At the left end of a gantry's travel, a stop block with a foot of 65 × 80 mm must be screwed to a beam whose wall is only 5 mm thick. Its four M10 screws stand on a grid of 36 × 56 mm, and the carriage may push it with 3 kN, 35 mm above its foot. The same piece is the target for two inductive switches on the carriage, 12 mm in diameter with a range of 4 mm, running 2 mm off its face. One passes along the middle of the screw grid, the other 44 mm below. Both must switch 272.5 mm to the right of the grid's centre, and the lower one must stay on for the next 162 mm. Neighbouring parts leave 93 mm above the middle line and 137 mm below. Forty machines a year take one each.

Two jobs set the thickness. The screws need thread: 3 kN × 35 mm = 105 N m, or 2.9 kN on a pair of screws 36 mm apart. A 5 mm wall would hold that, but not the tightening: an M10 screw of grade 8.8 is drawn up to about 28 kN, close to what strips 5 mm of thread in S235. At 10 mm the pad gives M10 a full diameter of thread. It also puts the bare wall 12 mm from the switches, well outside their 4 mm range, so they see a clean edge.

The height is 100 mm, since the lower switch covers 38 to 50 mm below the middle. The pad is 460 mm long, and its right end is the switching edge.

It is sawn from S235 bar and welded to the beam. The face is milled after welding and stress relief, with the threads cut then too, so the 2 mm gap holds along the whole pad.

The model, in build123d:

```python
"""Left stop pad. x runs to the right, y up and z out from the beam.

The origin is the middle of the welded back; the screw grid's centre is at x = -42.5, y = 0.
"""

from collections import defaultdict, namedtuple
from build123d import *

UP = (0, 0, 1)
DOWN = (0, 0, -1)
RIGHT = (1, 0, 0)
BACK = (0, 1, 0)
BASE = (Align.CENTER, Align.CENTER, Align.MIN)
CUT = Mode.SUBTRACT
Size = namedtuple("Size", "x y z")
Bore = namedtuple("Bore", "kind at way d depth pitch core", defaults=(0, 0))
PITCH = {4: 0.7, 5: 0.8, 6: 1, 8: 1.25, 10: 1.5, 12: 1.75, 16: 2}
STOP_PAD, STOP_PAD_X = Size(460, 100, 10), (430, 3295)
BUFFER_X = (445, 3365)
STOP, STOP_GRID = Size(65, 80, 70), (36, 56)
BUFFER = Size(62, 80, 25)


def grid(dx, dy, nx=2, ny=2, z=0, at=(0, 0)):
    return [(at[0] + (i - (nx - 1) / 2) * dx, at[1] + (j - (ny - 1) / 2) * dy, z) for i in range(nx) for j in range(ny)]


def tapped(points, d, depth, way=DOWN, blind=False, pitch=None):
    pitch = pitch or PITCH[d]
    return [Bore("tap", p, way, d, depth, pitch, depth + 3 * pitch if blind else 0) for p in points]


STOP_BACK = BUFFER.z + STOP.x / 2
X_STOP_X = (BUFFER_X[0] - STOP_BACK, BUFFER_X[1] + STOP_BACK)
STOP_PAD_HOLES = [tapped(grid(*STOP_GRID, z=STOP_PAD.z, at=(x - pad, 0)), 10, STOP_PAD.z) for x, pad in zip(X_STOP_X, STOP_PAD_X)]


def place(origin, z=UP, x=None):
    return Plane(origin=origin, x_dir=x or (RIGHT if abs(Vector(z).X) < 0.5 else BACK), z_dir=z).location


def pegs(points, d, length, way=UP, mode=Mode.ADD):
    with Locations(*[place(p, way) for p in points]):
        Cylinder(d / 2, length, align=BASE, mode=mode)


def cut_holes(holes):
    alike = defaultdict(list)
    for hole in holes:
        alike[hole._replace(at=None)].append(hole.at)
    for hole, points in alike.items():
        pegs(points, hole.d, hole.depth, hole.way, CUT)
        if hole.kind == "tap" and hole.core:
            pegs(points, hole.d - hole.pitch, hole.core, hole.way, CUT)
        if hole.kind == "countersink":
            with Locations(*[place(p, hole.way) for p in points]):
                Cone(hole.core / 2, hole.d / 2, (hole.core - hole.d) / 2, align=BASE, mode=CUT)


size = STOP_PAD
holes = STOP_PAD_HOLES[0]
corner = 0

with BuildPart() as piece:
    with BuildSketch() as outline:
        Rectangle(size[0], size[1])
        if corner:
            fillet(outline.vertices(), corner)
    extrude(amount=size[2])
    cut_holes(holes)

result = piece.part
```
